A small sensor is fixed in a cylinder's T-slot by a block that an M2 screw draws up a slope and out against the slot's wall. This is the block. Datum: the body's sole and centre line; mm.

- Slope above it: 24°, through y = 0, z = 3.3, rising towards -y. Coatings take 0.03 of the gap.
- The screw hangs from above at x = 22.5, its tip at z = 0.3. Its axis moves from y = 0.75 (slack) to -0.75.
- Slack, with its sole at z = 0, the block stays within y = -2.3 and 2.9.
- Clamped, the axis is at y = -0.55 and the block presses on the wall at y = -3.6. The slot's lip covers y < -3.0 above z = 3.1 and must not be touched.
- Room along x: 20 to 25; the face at x = 20 may stop it turning.
- Screw pull 250 N. It must slide back when slackened. Non-magnetic; coolant; -25 to +70 °C.
- 100,000 a year.

Two levels settle the shape: a low lip that goes under the slot's lip, and a taller back that rises in the mouth.

From the screw's axis the block reaches 3.05 mm outward, which is flush at -2.3 when slack and on the wall at -3.6 when clamped. By then the slope has let it rise 0.55 + 0.445 × 1.05 - 0.03 = 0.99. A lip 2 high therefore stops at 2.99, clear of 3.1. The lip is 0.7 wide, so the back stays about 0.1 clear of the slot's lip edge.

The back is 2.75 high, and its top slopes at the same 24° from 0.5 outside the axis. That leaves about 2.5 mm of M2 thread, some six turns, of which about five are engaged when slack.

It is die cast in zinc with 1° of draft, then drilled and tapped from the flat sole. A dry sliding lacquer keeps friction near 0.1, so the slope can drive the block out, and a push on the slackened screw can bring it back. At 4.6 long it has 0.2 to spare at each end.

The part in FreeCAD (millimetres):

```python
"""Wedge. Origin: the screw's axis at the wedge's sole, which is x = 22.5, y = 0.75, z = 0 in the brief when slack."""

from math import radians, tan
import FreeCAD as App
import Part
from FreeCAD import Vector

BAR_W = 4.6                     # the sensor body's width at its sole, from y = -2.3 to 2.3 in the brief, without the ledge that runs on to 2.9
RAMP = 24                       # slope of the sensor body above the wedge, in degrees
EDGE_R = 0.2
DRAFT = 1
Y_IN = 0.75
WEDGE_L, WEDGE_W, WEDGE_H = 4.6, 5, 2.75
LIP_H, LIP_W = 2, 0.7           # lies under the slot's lip
CREST_Y = -0.5                  # where the wedge's slope begins, from the screw's axis
THREAD = 2
BACK_Y = WEDGE_W - BAR_W / 2 - Y_IN                 # the wedge's back face, from the screw's axis


def wedge_blank():
    """The screw draws its slope along the sensor body's, up and out against the slot's wall."""
    draft, slope = tan(radians(DRAFT)), tan(radians(RAMP))
    lip_y = BACK_Y - WEDGE_W
    step_y = lip_y + LIP_W
    # height at which the slope meets the drafted back face
    back_z = (WEDGE_H - (BACK_Y - CREST_Y) * slope) / (1 - draft * slope)

    # side view: lip, then back
    side = [
        (lip_y, 0),
        (lip_y + LIP_H * draft, LIP_H),
        (step_y + LIP_H * draft, LIP_H),
        (step_y + WEDGE_H * draft, WEDGE_H),
        (CREST_Y, WEDGE_H),
        (BACK_Y - back_z * draft, back_z),
        (BACK_Y, 0),
    ]
    points = [Vector(-WEDGE_L, y, z) for y, z in side]
    body = Part.Face(Part.makePolygon(points + points[:1])).extrude(Vector(2 * WEDGE_L, 0, 0))

    # front view: the drafted ends
    bottom_x = WEDGE_L / 2
    top_x = bottom_x - WEDGE_H * draft
    front = [(-bottom_x, 0), (bottom_x, 0), (top_x, WEDGE_H), (-top_x, WEDGE_H)]
    points = [Vector(x, -WEDGE_W, z) for x, z in front]
    ends = Part.Face(Part.makePolygon(points + points[:1])).extrude(Vector(0, 2 * WEDGE_W, 0))

    blank = body.common(ends).removeSplitter()
    return blank.makeFillet(EDGE_R, blank.Edges)


hole = Part.makeCylinder(THREAD / 2, WEDGE_H + 2, Vector(0, 0, -1))     # tapped M2
wedge = wedge_blank().cut(hole)

result = wedge
Part.show(result)
```
